A battery tray hangs under each side of our transporter's middle bay, and this part is what it bolts up to at each end. There are four per vehicle, 48 a year.

Measure x (to the right) and y (forward) from the vehicle's centre, and z from the ground with the deck raised 110 mm. The part lies against the underside of a cross girder at z = 327.7 mm; the girder spans y = 567.3 to 592.7. One end meets the edge of the duct floor at x = 300, the other the side flange at x = 1445. Both are 12.7 mm thick, with undersides at z = 315, where the tray's top face must seat. The tray's three M12 screws come from below at x = 392.5, 872.5 and 1352.5, all at y = 535, and reach 12.3 mm above that face. A loaded tray weighs 400 kg and hangs on two of these parts. Steered wheels sweep to y = 649, so stay clear of them. Fitters reach underneath by hand.

Two rails share 400 kg, so each carries about 2 kN, or 0.65 kN a screw. Strength is easy; the thread and the fit set the sizes. A flat S355 bar 12.7 mm thick lies flush with the floor and flange at its ends and gives the M12 screws their full 12.3 mm of thread, with no nuts to hold above.

The bar is 1145 mm long, to fill the gap between its neighbours, and 100 mm wide. It spans y = 505 to 605: wide enough to weld along both sides of the girder and carry the screw line inboard of it, while leaving 44 mm to the sweeping wheels. The three tapped holes sit 20 mm off the bar's centreline. Their screws pull 32 mm from the girder's face, a short lever for this thickness. The bar is laser-cut, drilled and tapped flat. Its long edges are broken by 0.4 mm because hands meet them.

The model, in CadQuery:

```python
"""Tray rail. The origin is the middle of its underside, at x = 872.5, y = 555, z = 315 on the vehicle."""

import cadquery as cq

FLANGE_T = 12.7
EDGE_BREAK = 0.4  # at 45 degrees, on the cut edges that a hand meets
SPINE_FLOOR_X = 300
FLANGE_IN_X = 1445
TRAY_RAIL_Y = (505, 605)
TRAY_BOLTS = [(x, side * 535) for side in (-1, 1) for x in (-480, 0, 480)]


def flange_bar(length, width, t, holes, d):
    """A flat bar under the frame, welded at its ends, with its long edges broken."""
    return (
        cq.Workplane("XY")
        .rect(length, width)
        .pushPoints(holes)
        .circle(d / 2)
        .extrude(t)
        .edges("|X")
        .chamfer(EDGE_BREAK)
    )


RAIL_Y = sum(TRAY_RAIL_Y) / 2
RAIL_HOLES = [(x, y - RAIL_Y) for x, y in TRAY_BOLTS if y > 0]

result = flange_bar(FLANGE_IN_X - SPINE_FLOOR_X, TRAY_RAIL_Y[1] - TRAY_RAIL_Y[0], FLANGE_T, RAIL_HOLES, 12)
```
